One carrier for gas parts, so that they can be piped on a bench and hung in as a unit. x from the machine's middle, z from the bench, mm.

Behind it is a polypropylene panel with four M4 spacers, 12 high, at x = -87 and 107, z = 396 and 672. On its front:
- gas heater at 100 °C, on insulating spacers with M5 studs 6 long: x = -35 and 25, z = 339 and 371
- valve manifold, M4 screws from behind: x = -52 and 72, z = 595
- regulator, two M4: x = -55, z = 475 and x = -25, z = 505
- wiring duct, M4: x = -40 and 60, z = 665
- cable clips, M4: x = -60 and 80, z = 415
- earth lug, M4: x = -80, z = 545

A release pin passes at x = -40, z = 532, and needs an 8 mm hole. Room: x = -105 to 125, z = 325 to 700. The parts weigh 2.5 kg. The panel mustn't get hot. 200 a year.

Heat and threads decide the material. Polypropylene would soften near the heater. Aluminium spreads the heat and shields the panel 12 mm behind it, and it takes threads directly, so no nuts are needed where nobody can reach.

The plate is 6 mm of 6061, 210 x 350 with 8 mm corners. It is cut flat by laser, then drilled, tapped and anodised. The earth lug's thread and a spot of 12 mm round it on the front are masked and stay bare, since the anodic film insulates and the lug must earth the plate. 6 mm gives the heater's M5 studs their full length of thread, and the M4 screws one and a half diameters.

Regulator, duct, clips and earth lug get tapped M4 holes. The four hanging points and the manifold's two screws have 4.5 mm clearance holes, since their threads are in the neighbours. The release pin has an 8 mm hole.

The lower hanging points are at z = 396, so the plate runs on down to z = 330 to reach the heater's studs. A window of 80 x 100 with 15 mm corners lies right of the regulator.

The model, in CadQuery:

```python
"""Service plate. Pilots, regulator and heater are piped on it at the bench; it also shields the back panel from the heat.
Drawn lying: y is the height above the bench, and z runs from the rear face, at 0, to the front."""

import cadquery as cq
from math import cos, radians, sin

SIDES = (-1, 1)


def polar(r, angle, x=0, y=0):
    return x + r * cos(radians(angle)), y + r * sin(radians(angle))


def corners(w, h, x=0, y=0):
    return [(x + i * w / 2, y + j * h / 2) for j in SIDES for i in SIDES]


def moved(points, by):
    return [(x + by[0], y + by[1]) for x, y in points]


CLEAR = {3: 3.4, 4: 4.5, 5: 5.5, 6: 6.6, 8: 9}
HEATER_AT = (-5, 355)
HEATER_SCREWS = corners(60, 32)
SERVICE_AT = (10, 505)
SERVICE_W = 210
SERVICE_H = 350
SERVICE_T = 6
SERVICE_SCREWS = corners(SERVICE_W - 16, 276, SERVICE_AT[0], 534)
CARTRIDGE_CLIPS, SERVICE_EARTH = [(x, 415) for x in (-60, 80)], (-80, 545)  # x, z
PILOTS_AT = (10, 595)
PILOT_SCREWS = [(s * 62, 0) for s in SIDES]
PILOT_DUCT_AT = (10, 665)
REGULATOR_AT = (-40, 490)
REGULATOR_W = 40
REGULATOR_SCREWS = [(-15, -15), (15, 15)]
RELEASE_H, RELEASE_HOLE = 22, 8  # a pin through the back panel works the holding valve's manual release
RELEASE = (REGULATOR_AT[0], REGULATOR_AT[1] + REGULATOR_W / 2 + RELEASE_H)
SHORT_DUCT = 170


def duct_screws(x, y, angle, length):
    return [polar(s * (length / 2 - 35), angle, x, y) for s in SIDES]


def block(w, h, t, at, radius):
    return (
        cq.Workplane("XY")
        .box(w, h, t, centered=(True, True, False))
        .edges("|Z")
        .fillet(radius)
        .translate((at[0], at[1], 0))
    )


result = (
    block(SERVICE_W, SERVICE_H, SERVICE_T, SERVICE_AT, 8)
    .cut(block(80, 100, SERVICE_T, (50, 505), 15))
    .pushPoints(SERVICE_SCREWS + moved(PILOT_SCREWS, PILOTS_AT))
    .circle(CLEAR[4] / 2)
    .cutBlind(SERVICE_T)
    .pushPoints(moved(HEATER_SCREWS, HEATER_AT))
    .circle(5 / 2)
    .cutBlind(SERVICE_T)
    .pushPoints([RELEASE])
    .circle(RELEASE_HOLE / 2)
    .cutBlind(SERVICE_T)
    .pushPoints(
        moved(REGULATOR_SCREWS, REGULATOR_AT)
        + duct_screws(*PILOT_DUCT_AT, 0, SHORT_DUCT)
        + CARTRIDGE_CLIPS
        + [SERVICE_EARTH]
    )
    .circle(4 / 2)
    .cutBlind(SERVICE_T)
)
```
